In a pool cleaner, a rubber valve is pushed over a plastic pipe, and the joint must not creep apart under the valve's beat.

1. The rubber's end is 36 mm outside, with a groove 7 mm wide and 34.6 mm across its floor. The groove starts 3 mm from the end, and over those 3 mm the outside tapers from 36 mm to 34 mm at the tip.
2. Its bore is 27.8 mm when free. The pipe in it is 29 mm, with a bead just below the groove.
3. Clamp the rubber so that the bead can't pull through. The beat gives pulses of up to 8 N along the axis.
4. The joint is drawn in and out through a 48 mm bore, and suction must pass round it.
5. It goes on by hand over the rubber's end, and stays in chlorinated water.
6. One per cleaner, 30,000 a year.

Clamping rubber for years calls for a stiff ring that creeps little. Moulded acetal does that, though its life in chlorinated water is to be tested.

The ring is 7 mm wide and fills the groove, whose walls keep it in place. Its bore is 34.3 mm. Between groove floor and socket the free rubber is 3.4 mm thick; between ring and pipe it has 2.65 mm. That is a squeeze of 22%, right behind the bead.

A 3 mm wall makes the ring 40.3 mm across, which leaves nearly 4 mm all round in the 48 mm bore for the suction. Both ends of the bore have a 0.5 mm chamfer, so the ring rides over the rubber's end without cutting it, whichever way round it is fitted. The shape needs only two mould plates and a core pin.

The model, in CadQuery:

```python
"""Retaining ring. Locks the rubber behind the inner pipe's bead"""

import cadquery as cq

CHAMFER = 0.5
RETAINER_SQUEEZE = 0.15
SOCKET_R = 18
RING_GROOVE = 0.7
RETAINER_W = 7
RETAINER_T = 3
RETAINER_BORE_R = SOCKET_R - RING_GROOVE - RETAINER_SQUEEZE


def revolved(*corners):
    """A section of (radius, height) corners, revolved about z."""
    return cq.Workplane("XZ").polyline(corners).close().revolve(360, (0, 0), (0, 1))


bore = RETAINER_BORE_R
result = revolved((bore, CHAMFER), (bore + CHAMFER, 0), (bore + RETAINER_T, 0), (bore + RETAINER_T - 0.1, RETAINER_W),
                  (bore + CHAMFER, RETAINER_W), (bore, RETAINER_W - CHAMFER))
```
